- Job: hold a contactor on the upper lip of a TH35 rail, and give way when the contactor is pushed down.
- Datum: middle of the contactor's mounting face, y up, z outward.
- Rail: upper edge at y 17.5, lip 1 or 1.5 thick, front face at z 5.
- Pocket in the base: 18.6 wide, y 17.6 to 33, floor at z 5.2. Guide grooves on both sides taper downward, to x ±12.0 and a height of 3.3 about z 2.9.
- Rest stop: two ledges in the floor at y 25.3, x ±4.2 to 7.1, with recesses above them up to z 6.1.
- Spring: 4 outside, 2.6 inside, seated at y 20 and pushing down from y 33 with 15 N, rising to 35 N.
- Travel: 3 upward.
- It enters the pocket from the rail side, over the rail's floor at z 5, and must then stay in without the rail.

It slides unlubricated and must snap in, which suits acetal. An open-and-shut mould, parted through the guides and the spring's spigot, makes it without slides.

The rounded edges are 23.7 mm over and 3 mm thick, so they run freely even at the grooves' narrow end. The body ends at y 30, which leaves the 3 mm of travel.

Without the rail the hook's lip reaches y 15.1. On the rail the slot's root rests on the rail's edge, and the hook reaches 1.8 mm behind a lip 1 mm thick, or 1.5 mm behind one of 1.5 mm. The slot's root slants and pushes the lip toward the base. Chamfers on the hook lead the rail in.

Two pawls, 2.5 mm wide and 1.3 mm thick, rise to z 5.9 and catch 0.7 mm behind the ledges. On their way in over the rail's floor at z 5 they bend by 0.9 mm, which is about 1.5 x 1.3 x 0.9 / 6.5² = 4.2% strain, once, which acetal takes. A 2.3 mm spigot keeps the spring straight.

The model, in CadQuery:

```python
"""Rail latch."""

import cadquery as cq

DRAFT = 0.5
PLAY, FIT, BARB = 0.25, 0.1, 0.5
RAIL_Z = 5
LIP_Z = RAIL_Z - 1.7
HOOK_Y = 15.7
HOOK_T = 0.8
RECESS_Y = 20.2
WEDGE_Y = (17.1, 18)  # the slot's root slants, and presses the rail's lip onto the base
LATCH_GRIP = 0.6  # the rail lifts the latch so far off its pawls, and is clamped with 19 N
LATCH_X, LATCH_Z, LATCH_TOP, LATCH_TRAVEL, LATCH_SEAT = 9.3, 2.9, 33, 3, 20
GUIDE_X = (7.8, 12.2)
GUIDE_H = 3.7
PAWL_X, PAWL_Y, PAWL_Z, PAWL_T = (4.4, 6.9), (18.8, 25.3), 5.9, 1.3
LATCH_SPRING = (0.7, 4, 10, 15.2, LATCH_TOP - LATCH_SEAT)

top, back, face = LATCH_TOP - LATCH_TRAVEL, LATCH_Z - GUIDE_H / 2 + 0.35, RAIL_Z - FIT
latch = (
    cq.Workplane("XZ", origin=(0, top, LATCH_Z))
    .slot2D(2 * GUIDE_X[1] - 0.7, GUIDE_H - 0.7)
    .extrude(top - RECESS_Y)
)

# the lip has a lead-in on both sides
lip, root, floor = (y - LATCH_GRIP for y in (HOOK_Y, *WEDGE_Y))
latch = latch.union(
    cq.Workplane("YZ")
    .polyline([(root, back), (top, back), (top, face), (floor, face), (root, LIP_Z), (lip + BARB, LIP_Z),
               (lip, LIP_Z - BARB), (lip, LIP_Z - HOOK_T)])
    .close()
    .extrude(LATCH_X - PLAY, both=True)
)

pocket_x, pocket_y = sum(PAWL_X) / 2, (PAWL_Y[0] + top - 1.4) / 2
pocket = (
    cq.Workplane("XY")
    .center(pocket_x, pocket_y)
    .rect(PAWL_X[1] - PAWL_X[0] + 2, top - 1.4 - PAWL_Y[0])
    .extrude(RAIL_Z, taper=DRAFT)
)
latch = latch.cut(pocket).cut(pocket.mirror("YZ"))

root, catch = PAWL_Y
pawl = (
    cq.Workplane("YZ", origin=(PAWL_X[0], 0, 0))
    .polyline([(root - 1, face - PAWL_T), (catch + 1.7, face - PAWL_T), (catch + 1.7, face), (catch + 0.4, PAWL_Z),
               (catch, PAWL_Z), (catch, face), (root - 1, face)])
    .close()
    .extrude(PAWL_X[1] - PAWL_X[0])
)
latch = latch.union(pawl).union(pawl.mirror("YZ"))

latch = latch.cut(
    cq.Workplane("XY", origin=(0, LATCH_SEAT, 0))
    .box(LATCH_SPRING[1] + 0.6, top + 1 - LATCH_SEAT, RAIL_Z, centered=(True, False, False))
)
latch = latch.union(cq.Workplane("XZ", origin=(0, LATCH_SEAT, LATCH_Z)).circle(1.15).extrude(-8))

result = latch
```
